This cross-frame stiffens the nose of a drone's pod and stops two lift batteries from sliding aft. Heights count from the top of the 6 mm floor, which is 214 wide here. The shell's inside is 264 wide and reaches 72 below; its deck edge lies at 208. The batteries are 73 wide and 93 high, centred at y ±41, and end 1 mm ahead of the frame. Their plugs stick out aft between heights 34 and 86. To come out, the packs rise 65, move aft across the frame and then go straight up. The hatch hooks on by two 4 mm pins at y ±87, height 193, sliding fore and aft. With what rides on them the packs weigh 6.9 kg; allow 3 g. Yearly need: 60.

The packs push aft with 6.9 x 29.4 = 203 N, and they must also leave upward through this frame. That rules out a closed ring.

I laser-cut it from 4 mm plywood as a band 22 mm wide against the shell, open at the top over y ±79. The packs are 155 across, so they pass with 1.5 mm a side. The two ears left beside the gap carry 4.4 mm holes for the hatch pins.

A sill across the floor, 16 high, stops the packs. It ends 18 mm below their plugs, and it is bonded to the floor, so it does not have to span the pod as a free beam. The floor passes through a slot under the sill. Below it the frame stays solid to the belly, apart from one 40 mm and two 32 mm lightening holes.

CAD program (build123d, mm):

```python
"""Pack former. Its sill stops the packs aft; another frame, in the nose, stops them at their other end.

It is drawn flat: x runs across the pod and is the brief's y; y is up here, with the floor's top at y = 190, and z points to the nose.
"""

import math
from build123d import *

BOND = 0.15  # epoxy line between a shell and what it closes on
SIDES = (-1, 1)  # right, left
POD_NOSE, POD_TAIL, NOSE_Z = 953, -552, 266
POD_HALF, POD_LOW, POD_TOP = 138, 116, 420
BAND = 22
FLOOR_Z = 184
FLOOR_T = 6
FLOOR_TOP = FLOOR_Z + FLOOR_T
FORMER_T = 4
PACK_FORMER_X = 637
HATCH_PIN = (87, 383)
PACK_STOP = 16


def fade(t):
    t = min(max(t, 0), 1)
    return t * t * (3 - 2 * t)


def dome(x, start, tip, power=2):
    """1 behind start, falling to 0 at the tip."""
    return math.sqrt(1 - (max(x - start, 0) / (tip - start)) ** power)


def pod_row(x, grow=0):
    """Half width, bottom, top, and (corner radius in half widths, crown angle) above and below."""
    tip, aft = POD_NOSE + grow, max(-150 - x, 0) / (-150 - POD_TAIL)
    half = (POD_HALF + grow) * dome(x, 480, tip, 2.3) - 28 * aft**2
    top = NOSE_Z + (POD_TOP - NOSE_Z + grow) * dome(x, 600, tip, 2.45) + 7 * fade((-100 - x) / 300) - 10 * (max(-440 - x, 0) / (-440 - POD_TAIL)) ** 2
    low = NOSE_Z - (NOSE_Z - POD_LOW + grow) * dome(x, 560, tip, 2.15) + 68 * aft**2
    shoulder, chine = ((share * POD_HALF + grow) / (POD_HALF + grow) for share in (0.13 + 0.25 * fade((x - 750) / 200), 0.3 + 0.25 * fade((x - 600) / 350)))
    return half, low, top, (shoulder, 30), (chine, 18)


def half_section(row):
    """Ten points (y, z) from top to bottom: crown arc, corner arc, flat side, corner arc, belly arc."""
    half, low, top, *corners = row
    arcs = []
    for share, angle in corners:
        a, r = math.radians(angle), share * half
        big = (half - r * (1 - math.sin(a))) / math.sin(a)
        drop = big * (1 - math.cos(a)) + r * math.cos(a)
        arcs.append([(big * math.sin(t), big * (1 - math.cos(t))) for t in (0, a / 2, a)] + [(half - r + r * math.sin(t), drop - r * math.cos(t)) for t in (a / 2 + math.pi / 4, math.pi / 2)])
    return [(y, top - d) for y, d in arcs[0]] + [(y, low + d) for y, d in arcs[1][::-1]]


def section_edges(p):
    return [Edge.make_three_point_arc(*p[0:3]), Edge.make_three_point_arc(*p[2:5]), Edge.make_line(p[4], p[5]), Edge.make_three_point_arc(*p[5:8]), Edge.make_three_point_arc(*p[7:10])]


def bulkhead(row, x0, x1, grow=-BOND):
    """The face that fits a hull from x0 to x1, with the hull's y and z as x and y."""
    a, b = row(x0, grow), row(x1, grow)
    points = half_section((min(a[0], b[0]), max(a[1], b[1]), min(a[2], b[2]), *a[3:]))
    return Face(Wire([e for s in SIDES for e in section_edges([Vector(s * y, z) for y, z in points])]))


def rounded(*corners):
    """A polygon through (x, y, radius)."""
    with BuildSketch() as shape:
        turn = sum(a[0] * b[1] - a[1] * b[0] for a, b in zip(corners, corners[1:] + corners[:1]))
        Polygon(*[c[:2] for c in corners[:: 1 if turn > 0 else -1]], align=None)
        for x, y, radius in corners:
            if radius:
                fillet(shape.vertices().sort_by_distance((x, y, 0))[0], radius)
    return shape.sketch


def mirrored(*corners):
    """The same, from the corners on its right half."""
    return rounded(*corners, *[(-x, y, r) for x, y, r in corners[::-1]])


def plate(outline, thickness, holes=(), windows=()):
    """A flat piece with round holes (x, y, diameter) and windows (x, y, width, height, corner radius)."""
    with BuildPart() as flat:
        with BuildSketch():
            add(outline)
            for x, y, d in holes:
                with Locations((x, y)):
                    Circle(d / 2, mode=Mode.SUBTRACT)
            for x, y, w, h, r in windows:
                with Locations((x, y)):
                    RectangleRounded(w, h, r, mode=Mode.SUBTRACT) if r else Rectangle(w, h, mode=Mode.SUBTRACT)
        extrude(amount=thickness, dir=(0, 0, 1))
    return flat.part


def pair(y, z, d):
    return [(-y, z, d), (y, z, d)]


def inside_band(x, thickness=FORMER_T):
    return min(pod_row(x)[0], pod_row(x + thickness)[0]) - BAND


def solid_former(x, top, thickness=FORMER_T):
    with BuildSketch() as outline:
        add(bulkhead(pod_row, x, x + thickness))
        add(mirrored((200, 0, 0), (200, top, 0)), mode=Mode.INTERSECT)
    return outline.sketch


LIGHTENING = pair(70, 154, 32)
x = PACK_FORMER_X
top = 392
opening = 372
horn = 79
holes = [*pair(*HATCH_PIN, 4.4), *LIGHTENING, (0, 154, 40)]
windows = ()
sill = PACK_STOP

half = inside_band(x)
with BuildSketch() as outline:
    add(solid_former(x, top))
    add(mirrored((half, FLOOR_Z, 0), (half, opening, 18)), mode=Mode.SUBTRACT)
    if horn:
        add(mirrored((horn, opening - 1, 0), (horn, 450, 0)), mode=Mode.SUBTRACT)
    if sill:
        add(mirrored((half, FLOOR_TOP + BOND, 0), (half, FLOOR_TOP + sill, 0)))

result = plate(outline.sketch, FORMER_T, holes, windows)
```
